- Mounts a small servo motor in a robot's forearm, so that the motor goes in and out from the gear side.
- Heights are from the forearm's mid-plane along the motor's axis. The seat is a 74 mm bore with its shoulder at 61.5 and a 56 mm hole below. A 0.5 mm gasket lies on the shoulder, which has four M4 threads on a 65 mm circle.
- Motor: 40 mm square, below the plate. It has a 30 mm pilot 2.5 mm high and four M4 × 12 screws on a 46 mm circle, through a 5 mm flange.
- An 18 mm pinion hub on the motor's shaft starts at 66.
- A gear wheel sweeps over the plate at height 76.5.
- The pinion meshes at a fixed centre distance, so the motor must sit true to the bore.
- Peak motor torque 0.8 N m; grease above, 0 to 45 °C.
- Yearly need: 1,500.

A round plate in a round bore centres the motor, so this is a turned part. The load is small, and 6061-T6 cuts quickly and needs no coating here. The rim is 73.97 mm in the 74 mm bore, which holds the pinion's centre distance. The 30 mm bore takes the motor's pilot, and the pinion hub passes through it with 6 mm all round.

The two screw circles want different thicknesses. The motor's screws come from below and need threads 8.4 mm deep, with the drill going 1.4 mm further. So the middle is 12 mm thick, up to height 74, out to 55 mm diameter. The mounting screws come from above, under the sweeping wheel. There the rim is only 8 mm thick, and their 4 mm heads also end at 74. Everything then clears the wheel by 2.5 mm.

The heads, 7 mm across on a 65 mm circle, miss the raised middle by 1.5 mm.

CAD program (CadQuery, mm):

```python
"""J5 motor plate."""

import cadquery as cq

LEAD_IN = 0.5
SLIP = 0.03
PITCH = 0.7  # M4
CLEARANCE = 4.5

# wrist motor
PILOT = 30
MOTOR_CIRCLE = 46
MOTOR_SCREW = 4
MOTOR_FLANGE = 5
MOTOR_SCREW_LENGTH = 12

J5_MOTOR_SEAT = 62
J5_PLATE_D = 74
J5_PLATE_CIRCLE = 65
PLATE_TOP = 70
BOSS_D = 55
BOSS_TOP = 74

THREAD_DEPTH = MOTOR_SCREW_LENGTH - MOTOR_FLANGE + 2 * PITCH
TAP_DRILL = 3.3
TAP_DRILL_DEPTH = THREAD_DEPTH + 2 * PITCH

# the turned blank, with a lead-in on each outside edge and at both ends of the bore
plate = (
    cq.Workplane("XY", origin=(0, 0, J5_MOTOR_SEAT))
    .circle((J5_PLATE_D - SLIP) / 2)
    .extrude(PLATE_TOP - J5_MOTOR_SEAT)
    .faces(">Z").edges().chamfer(LEAD_IN)
    .faces(">Z").workplane()
    .circle(BOSS_D / 2)
    .extrude(BOSS_TOP - PLATE_TOP)
    .faces(">Z").workplane()
    .hole(PILOT)
    .faces("<Z or >Z").edges().chamfer(LEAD_IN)
)

# motor plate screws
plate = (
    plate.copyWorkplane(cq.Workplane("XY", origin=(0, 0, PLATE_TOP)))
    .polarArray(J5_PLATE_CIRCLE / 2, 45, 360, 4)
    .hole(CLEARANCE)
)

# tapped holes for the motor, from its seat
result = (
    plate.copyWorkplane(cq.Workplane("XY", origin=(0, 0, J5_MOTOR_SEAT)))
    .polarArray(MOTOR_CIRCLE / 2, 45, 360, 4)
    .circle(TAP_DRILL / 2)
    .cutBlind(TAP_DRILL_DEPTH)
    .polarArray(MOTOR_CIRCLE / 2, 45, 360, 4)
    .circle(MOTOR_SCREW / 2)
    .cutBlind(THREAD_DEPTH)
)
```
